Between a printed camera wedge and the glass-epoxy deck of a racing quadcopter goes a layer that keeps motor vibration out of the recording. The wedge's sole is flat, 21 mm wide and 39.2 mm long, with a 1 mm round at its rear edge. Two 2.5 mm cable ties, 4.2 and 17.2 mm behind its front edge, pull wedge and deck together; their heads, 4.6 mm wide, stand against the pilot's right side. The layer must stay with the wedge when the ties are cut. It flies outdoors, and 300 are used each year.

Foam damps the buzz that two hard faces would pass straight on. I cut it from 1 mm self-adhesive sheet. Thicker foam would let the camera nod under the pull of the ties.

The outline follows the sole, 21 by 39.2 mm, so the wedge has foam under its whole underside. It can still nod slightly: the two ties pull on average 10.7 mm behind the front edge, 8.9 mm ahead of the sole's middle, so they press the foam hardest at the front and leave about the last 7 mm unpressed. The adhesive holds the pad to the wedge when the deck is stripped.

Two small ears stand out on the right, one ahead of the front tie's head and one between the two heads. Corners are rounded at 0.8 mm.

The part in build123d (millimetres):

```python
"""Wedge pad. Damps the wedge; its two ears lie beside the heads of the ties.

The origin is on the deck, midway across the wedge and 21.7 behind its front edge; y runs to the rear, z up, and the pilot's right is -x.
"""

import math
from build123d import *

ARM_T = 4
PLATE_T = 1.6
POST_L = 35
BATTERY_H = 32
BATTERY_PAD = (38, 64, 4)
STRAP_T = 1.2
Z_LOWER = STRAP_T + BATTERY_H + BATTERY_PAD[2]  # underside of the lower deck
Z_FLOOR = Z_LOWER + PLATE_T  # its upper side
Z_ARM = Z_FLOOR + ARM_T  # upper side of the arms
Z_UPPER = Z_FLOOR + POST_L
Z_ROOF = Z_UPPER + PLATE_T
CUBE_TILT = 45
CUBE_Y, CUBE_Z = 18.3, Z_ARM + 54.2  # middle of the back
CAGE_HALF = 21.6
CAGE_BACK = 1.5  # the cage reaches this far behind the camera
WEDGE_W = 21
WEDGE_FRONT = -21.7
WEDGE_PAD_T = 1
BACKSTOP_H, BACKSTOP_T = 16, 3
WEDGE_TIE_Y = (-17.5, -4.5)


def polar(r, angle):
    return Vector(r * math.cos(math.radians(angle)), r * math.sin(math.radians(angle)))


def in_wedge(up, ahead):
    """A point of the cage (up from its middle, ahead of the camera's back) as (y, height above the wedge's sole)."""
    return Vector(CUBE_Y, CUBE_Z - Z_ROOF - WEDGE_PAD_T) + polar(up, 90 - CUBE_TILT) + polar(ahead, 180 - CUBE_TILT)


WEDGE_REAR = in_wedge(BACKSTOP_H - CAGE_HALF, -CAGE_BACK - BACKSTOP_T).X

with BuildPart() as pad:
    with BuildSketch() as outline:
        with Locations((0, (WEDGE_FRONT + WEDGE_REAR) / 2)):
            Rectangle(WEDGE_W, WEDGE_REAR - WEDGE_FRONT)
        with Locations((-WEDGE_W / 2, sum(WEDGE_TIE_Y) / 2 + 1)):
            Rectangle(9, 5.5)
        with Locations((-WEDGE_W / 2, WEDGE_FRONT + 0.9)):
            Rectangle(6, 1.8)
        fillet(outline.vertices(), 0.8)
    extrude(amount=WEDGE_PAD_T)

result = pad.part
```
